A right-angle gear motor hangs behind the back plate of a robot gripper, and needs a prop under it.

- Datum: the plate's rear face and the drive's shaft axis, which runs parallel to the plate, upright
- The motor weighs 5 kg and is fixed to the plate by its own flange. Its foot is a flat face 42 below the middle of that flange, 24 wide, from 18 to 88 behind the plate.
- Two M5 screws come through the plate on the middle line, 65 and 110 below the flange's middle, and stand out 10.5.
- With the arm's accelerations the foot can press down with 150 N.
- The wrist adapter, Ø68 next to the plate, has its axis 250 below the flange's middle.
- 600 a year

The load is light and always in one plane, so a flat web set on edge is enough. It is laser-cut from 12 mm 6061-T6, with no bends or welds.

The thickness comes from the fixing: M5 threads tapped into the edge keep 3.5 mm of metal on either side. They are 12 mm deep, for screws that enter 10.5.

The web reaches 78 mm back under the foot and stands 140 mm tall against the plate, tapering to 8 mm at its tip. 150 N at the tip makes 12 N·m at the plate. The upper screw lies 117 mm above the lower corner and would hold that with about 100 N, which is next to nothing for an M5. The lower corner ends 34 mm short of the wrist adapter.

The motor only rests on the top edge, so the prop doesn't fight the motor's own alignment. Tumbling takes off the sharp edges before painting.

The model, in build123d:

```python
"""Drive gusset, drawn lying on its side.

x runs forward to the plate, whose rear face is at x = 258. y is the height above the wrist adapter's axis, with the middle of the motor's flange at y = 250.
z is the thickness, with the middle line at z = 6.
"""

import math
from typing import NamedTuple
from build123d import *

PITCH = {3: 0.5, 4: 0.7, 5: 0.8, 6: 1, 8: 1.25, 10: 1.5, 12: 1.75, 16: 2, 20: 2.5}
CLEAR = {3: 3.4, 4: 4.5, 5: 5.5, 6: 6.6, 8: 9, 10: 11, 12: 13.5, 16: 17.5, 20: 24}
COUNTERBORE = {4: 8, 5: 10, 6: 11, 8: 15, 10: 18, 12: 20, 16: 26, 20: 44}
DRILL_POINT, JIG_POINT = 140, 118
BEAM_BACK = 258
TINE_T = 12
DRIVE_Z = 250


def point(way, level, at=(0, 0)):
    """A point at a level along an axis; at gives its other two coordinates, in the order x, y, z."""
    rest = list(at)
    rest.insert("XYZ".index(way[1]), level)
    return Vector(*rest)


def face(way, level=0, at=(0, 0)):
    """The plane there that looks along way."""
    return Plane(point(way, level, at), x_dir=(0, 1, 0) if way[1] == "X" else (1, 0, 0), z_dir=point(way, int(way[0] + "1")))


def spot(way, level=0, at=(0, 0)):
    return face(way, level, at).location


def outline(way, level, points, radius=0, inset=0):
    """A polygon with round corners, sketched on the plane that looks along way."""
    plane = face(way, level)
    flat = [tuple(plane.to_local_coords(point(way, level, p)))[:2] for p in points]
    if sum(a[0] * b[1] - a[1] * b[0] for a, b in zip(flat, flat[1:] + flat[:1])) < 0:
        flat.reverse()
    with BuildSketch(plane) as sketch:
        Polygon(*flat, align=None)
        if inset:
            offset(amount=-inset, kind=Kind.INTERSECTION)
        if radius:
            fillet(sketch.vertices(), radius)
    return sketch.sketch


def spin(points, on=Plane.XY, radius=0, mode=Mode.ADD):
    """Revolves a section of (diameter, height) points about the plane's normal."""
    with BuildSketch(Plane(on.origin, x_dir=on.x_dir, z_dir=-on.y_dir)) as sketch:
        Polygon(*[(d / 2, z) for d, z in points], align=None)
        if radius:
            fillet([v for v in sketch.vertices() if v.X > 1], radius)
    revolve(sketch.sketch, Axis(on.origin, on.z_dir), mode=mode)


class Holes(NamedTuple):
    """Holes for screws of size m (or reamed or drilled to m) in the face that looks along way."""

    kind: str  # "clear", "sunk", "tap", "tap through", "ream" or "drill"
    m: float
    way: str
    level: float
    at: list
    depth: float
    bore: float = 0  # depth of the counterbore
    frame: Location = Location()
    blind: bool = False  # drilled or reamed in a jig, and ends in the metal
    fine: float = 0  # the pitch, if it isn't the coarse one

    @property
    def pitch(self):
        return self.fine or PITCH[self.m]

    @property
    def d(self):
        return CLEAR[self.m] if self.kind in ("clear", "sunk") else round(self.m - self.pitch + 0.01, 1) if "tap" in self.kind else self.m - 0.2 * (self.kind == "ream")

    @property
    def drilled(self):
        return self.depth + (2.5 * self.pitch if self.kind == "tap" else 1.5 if self.kind == "ream" and not self.blind else 0)

    def places(self):
        return [self.frame * spot(self.way, self.level, p) for p in self.at]

    def solids(self):
        sized = [(self.m, 0), (self.m, -self.depth), (self.d, -self.depth)]
        mouth = {"sunk": [(2.24 * self.m, 0), (self.d, self.d / 2 - 1.12 * self.m)], "tap": sized, "ream": sized}
        d = self.m if self.kind == "tap through" else self.d
        wall = [(COUNTERBORE[self.m], 0), (COUNTERBORE[self.m], -self.bore), (d, -self.bore)] if self.bore else mouth.get(self.kind, [(d, 0)])
        tip = d / 2 / math.tan(math.radians((JIG_POINT if self.blind else DRILL_POINT) / 2))
        with BuildPart() as hole:
            spin(dict.fromkeys([(0, 0), *wall, (d, -self.drilled), (0, -self.drilled - tip)]))
        return [place * hole.part for place in self.places()]

    def threads(self):
        return [{"male": False, "d": self.m, "pitch": self.pitch, "from": list(p.position), "to": list((p * Pos(0, 0, -self.depth)).position)} for p in self.places()]


def machine(cuts):
    """Takes the named features off the piece that is being built."""
    for cut in cuts.values():
        add(cut.solids(), mode=Mode.SUBTRACT, clean=False)


GUSSET_BOLTS = [(0, 140), (0, 185)]
GUSSET_CUTS = {"edge threads": Holes("tap", 5, "+X", BEAM_BACK, [(z, TINE_T / 2) for _, z in GUSSET_BOLTS], 12)}

with BuildPart() as gusset:
    extrude(outline("+Z", 0, [(BEAM_BACK, 68), (BEAM_BACK, DRIVE_Z - 42), (180, DRIVE_Z - 42), (180, DRIVE_Z - 50), (BEAM_BACK - 8, 68)], 2), TINE_T)
    machine(GUSSET_CUTS)

result = gusset.part
```
